A small peristaltic pump draws milk through an analyzer. It has to stand on the case floor with its axis level.

Heights are from the floor's top, sideways distances from the pump's axis.

- Axis: 42.5 mm high.
- Pump head: a flat back with two ears, above and below the axis, each with a 3.4 mm hole 29 mm from it. The ears are 3 mm thick and 14 mm wide, and end 35 mm from the axis.
- Motor: fixed to the head's back, 42.3 mm square and 34 mm long. Its plug stands 4 mm out of one side.
- Behind the head's back there are 64 mm to a partition.
- In front, 34.5 mm from the head's back, the floor's edge is turned up into a lip 14.5 mm high. Above it the case is open once its side panel is off.
- Pump and motor weigh 0.25 kg and give 0.26 N m at most.
- The floor can be drilled, and is reached from below. The pump is changed with a screwdriver from the head's side.
- Leaking milk may wet it.
- 100 a year.

An angle of 2 mm steel is enough: laser-cut, one bend, zinc plated against drips. The upright is 76 mm wide and 80 mm high.

The motor passes through a window, so the head's back lies flat on the upright and the motor comes out with the pump. The window is 43.8 mm high and 52.3 mm wide. The extra width lets the plug through, whether it points left or right.

The foot runs 30 mm back under the motor, so the weight stands over it. With 2.5 N at 17 mm, the two 11.8 mm strips beside the window see 42/16, under 3 MPa. The motor's torque puts 0.26/0.058 = 4.5 N on each ear.

Pressed-in M3 nuts sit at both ears and at two places in the foot, 36 mm apart. With the floor's lip notched as below, every screw is driven from the open side: the pump's from the front, the foot's from below, and nobody has to hold a nut behind the motor.

Without that notch the pump can't be changed from the front. The lower screw sits 13.5 mm high, 1 mm below the lip's top, and its ear reaches down to 7.5 mm. The ear meets the lip after 34.5 - 3 = 31.5 mm, but the motor needs 34 mm to leave the window. So the floor's designer is asked for a notch in the lip under the pump's axis, 20 mm wide and down to 5 mm above the floor. The ear then passes with 3 mm at each side and 2.5 mm below it, and the driver reaches the lower screw straight. The bracket itself needs no change for it. The lip doesn't have this notch yet, and must get it before the case is made.

The model, in FreeCAD:

```python
"""Pump bracket."""

import math

import FreeCAD as App
import Part
from FreeCAD import Vector

UP = Vector(0, 0, 1)
LEFT = Vector(-1, 0, 0)
SHEET = 1.5
M3_CLINCH = 4.2
BRACKET_T = 2
NEMA = 42.3
CASE_Z = 12
PUMP_AT = (60, 150, 56)
PUMP_EARS = 29
PUMP_BRACKET, PUMP_FEET = (76, 80, 30), [(-20, -18), (-20, 18)]


def on_z(points, z):
    return [(x, y, z) for x, y in points]


def holes(points, way, d, depth=SHEET):
    """Plain holes that run from the points along way."""
    return [Part.makeCylinder(d / 2, depth, Vector(*p), way) for p in points]


def window(middle, size, radius=1, depth=SHEET):
    """A rectangular cut-out that runs from its middle along LEFT."""
    x, y, z = middle
    corner = Vector(x - depth, y - size[0] / 2, z - size[1] / 2)
    box = Part.makeBox(depth, size[0], size[1], corner)
    return box.makeFillet(radius, [e for e in box.Edges if e.BoundBox.XLength > depth / 2])


def bent(foot, h, y, t=SHEET):
    """The section of a bent sheet, in x and z. The inside radius equals the thickness."""
    bend = 2 * t

    def arc(start, end, r):
        d = r * math.sqrt(0.5)
        return Part.Arc(start, Vector(-bend + d, y, bend - d), end).toShape()

    near = [Vector(-foot, y, 0), Vector(-bend, y, 0), Vector(0, y, bend), Vector(0, y, h)]
    far = [Vector(-foot, y, t), Vector(-bend, y, t), Vector(-t, y, bend), Vector(-t, y, h)]
    return Part.Face(Part.Wire([
        Part.makeLine(near[0], near[1]),
        arc(near[1], near[2], bend),
        Part.makeLine(near[2], near[3]),
        Part.makeLine(near[3], far[3]),
        Part.makeLine(far[3], far[2]),
        arc(far[2], far[1], t),
        Part.makeLine(far[1], far[0]),
        Part.makeLine(far[0], near[0]),
    ]))


w, h, foot = PUMP_BRACKET
axis = PUMP_AT[2] - CASE_Z - SHEET
bracket = bent(foot, h, -w / 2, BRACKET_T).extrude(Vector(0, w, 0))
cuts = [window((0, 0, axis), (NEMA + 10, NEMA + 1.5), 3, BRACKET_T)]
cuts += holes([(0, 0, axis + z) for z in (-PUMP_EARS, PUMP_EARS)], LEFT, M3_CLINCH, BRACKET_T)
cuts += holes(on_z(PUMP_FEET, 0), UP, M3_CLINCH, BRACKET_T)

result = bracket.cut(cuts)
Part.show(result)
```
